A gas probe must reach into a humid stainless chamber through its 1 mm back wall, and be pulled out to the rear for service. Measured back from the wall's inner face, the passage starts flush at 0 and ends at 59.5 mm, flush with a partition; on the way it crosses two sheets with 33 mm holes. The probe is 24.7 mm in diameter and seals by an O-ring of 21 × 2.5 mm, 26 mm across as fitted, which comes to rest at 11.2 mm. The joint to the chamber must be gas-tight and bear 180 °C dry heat; 2,500 a year.

The O-ring sets the bore. At 25 mm it squeezes the ring by 0.5 mm a side, 20 % of its section, and leaves the probe 0.3 mm of play.

The tube is turned from stainless 304, like the chamber, so that it can be welded into the back wall and passivated with it. Welding pulls the bore out of round, so it is reamed afterwards. The outside is 30 mm, which gives a 2.5 mm wall and passes the 33 mm holes.

A ring pushed over a sharp edge gets cut. Each end therefore has a 20° lead-in, 3 mm long, that opens to 27.2 mm, wider than the ring, with edges rounded by 0.5 mm. Only the rear end needs it, but with both ends alike the tube can't be welded in the wrong way round. The ring rests 8 mm inside the straight bore.

The part in FreeCAD (millimetres):

```python
"""Sensor tube."""

import FreeCAD as App
import Part
from FreeCAD import Vector
from math import radians, tan

PLATE = 1.5
CHAMBER_D = 505
SPACER = 6
RIM_T = 2
MOUTH_Y = PLATE + SPACER + RIM_T
BACK_Y = MOUTH_Y + CHAMBER_D
SENSOR_PORT_D = 30
SENSOR_BORE = 25
LEAD_L, LEAD_ANGLE, LEAD_R = 3, 20, 0.5  # lead-in of the sensor's port
LEAD_D = SENSOR_BORE + 2 * LEAD_L * tan(radians(LEAD_ANGLE))
WALL_Y = 574
SENSOR_L = WALL_Y - BACK_Y


# Reamed after welding; a lead-in with rounded edges (ISO 3601-2) takes the sensor's O-ring into its bore; both ends are alike, so that it can't be welded in backwards
profile = Part.makePolygon(
    [
        Vector(SENSOR_BORE / 2, 0, LEAD_L),
        Vector(LEAD_D / 2, 0, 0),
        Vector(SENSOR_PORT_D / 2, 0, 0),
        Vector(SENSOR_PORT_D / 2, 0, SENSOR_L),
        Vector(LEAD_D / 2, 0, SENSOR_L),
        Vector(SENSOR_BORE / 2, 0, SENSOR_L - LEAD_L),
        Vector(SENSOR_BORE / 2, 0, LEAD_L),
    ]
)
tube = Part.Face(profile).revolve(Vector(0, 0, 0), Vector(0, 0, 1), 360)
lead_edges = [
    edge
    for face in tube.Faces
    if isinstance(face.Surface, Part.Cone)
    for edge in face.Edges
    if isinstance(edge.Curve, Part.Circle)
]
result = tube.makeFillet(LEAD_R, lead_edges)
Part.show(result)
```
